The rear end of a lifter's boom is an open square tube, 110 mm outside with a 6 mm wall and 12 mm outer corner radii, in structural steel. The boom's front end stays open, with a gap of 4 mm round the tube that slides in it, and the boom tips from 16 degrees down to 61 degrees up. Design what closes it against rain and keeps the end square. A second tube slides inside, and drawn right in it stops 4 mm short of the plane of the open end, so nothing may reach into the boom. In that position the inner tube's tail presses up on the boom's top wall with about 5 kN, 33 mm from the end. The closure stays on for life; 200 are needed a year.

A flat plate, laser-cut from S355 and welded onto the tube's end face, does both jobs. It lies wholly outside the end plane, so the inner tube keeps its 4 mm.

I make it 108 mm square, 1 mm inside the tube's outline on every side. That ledge gives the seam a corner to lie in. The plate's corners have 11 mm radii, which keep the same 1 mm step round the tube's 12 mm corners.

Without a plate, the pressed top wall could push the open end out of square. In its own plane the plate is very stiff and ties all four walls together. It is 5 mm thick, close to the tube's 6, so both edges take the weld's heat alike. 
Rain that gets in at the front runs down to the plate whenever the boom points up. Behind a closed plate it would stand with no way out, to rust the tube or freeze. So the plate has a 10 mm drain hole centred 44 mm below its middle, which puts the hole's lower edge level with the inside of the bottom wall; any higher, it would leave a puddle. The plate is welded on with the hole down, and 5 mm of it remain between the hole and the seam.

The part in build123d (millimetres):

```python
"""Boom cap."""

from math import radians, sin, tan
from build123d import *

CORNER = 2
BOOM_TUBE = 110
BOOM_T = 6
DRAIN_D = 10
Z = Vector(0, 0, 1)


def spot(frame, x=0, y=0, z=0):
    return (frame * Pos(x, y, z)).position


def way(frame, v):
    return spot(frame, *v) - spot(frame)


WORLD = Location()


def outline(*corners):
    """A face through corners (x, y) or (x, y, radius)."""
    points, ends, edges = [Vector(*c[:2]) for c in corners], [], []
    for k, (p, c) in enumerate(zip(points, corners)):
        a, b = (points[k - 1] - p).normalized(), (points[(k + 1) % len(points)] - p).normalized()
        r, half = c[2] if len(c) > 2 else 0, radians(a.get_angle(b)) / 2
        ends.append((p + a * (r / tan(half)), p + (a + b).normalized() * (r / sin(half) - r), p + b * (r / tan(half))) if r else (p,))
    for before, here in zip(ends[-1:] + ends, ends):
        if (here[0] - before[-1]).length > 1e-5:
            edges.append(Edge.make_line(before[-1], here[0]))
        if len(here) > 1:
            edges.append(Edge.make_three_point_arc(*here))
    return Face(Wire(edges))


def oblong(x0, x1, y0, y1, r=0):
    return outline((x0, y0, r), (x1, y0, r), (x1, y1, r), (x0, y1, r))


def centred(w, h, r=0):
    return oblong(-w / 2, w / 2, -h / 2, h / 2, r)


def pad(sketch, z0, z1, on=WORLD, mode=Mode.ADD):
    """Extrudes a sketch from z0 to z1 of a place."""
    extrude(on * Pos(0, 0, z0) * sketch, z1 - z0, dir=way(on, Z), mode=mode)


w = BOOM_TUBE - 2
h = BOOM_TUBE - 2
t = 5
r = CORNER * BOOM_T - 1

with BuildPart() as plate:
    pad(centred(w, h, r), 0, t)
    drain_y = DRAIN_D / 2 + BOOM_T - BOOM_TUBE / 2  # the hole's lower edge is level with the inside of the bottom wall
    pad(Pos(0, drain_y) * Face(Wire.make_circle(DRAIN_D / 2)), 0, t, mode=Mode.SUBTRACT)

result = plate.part
```
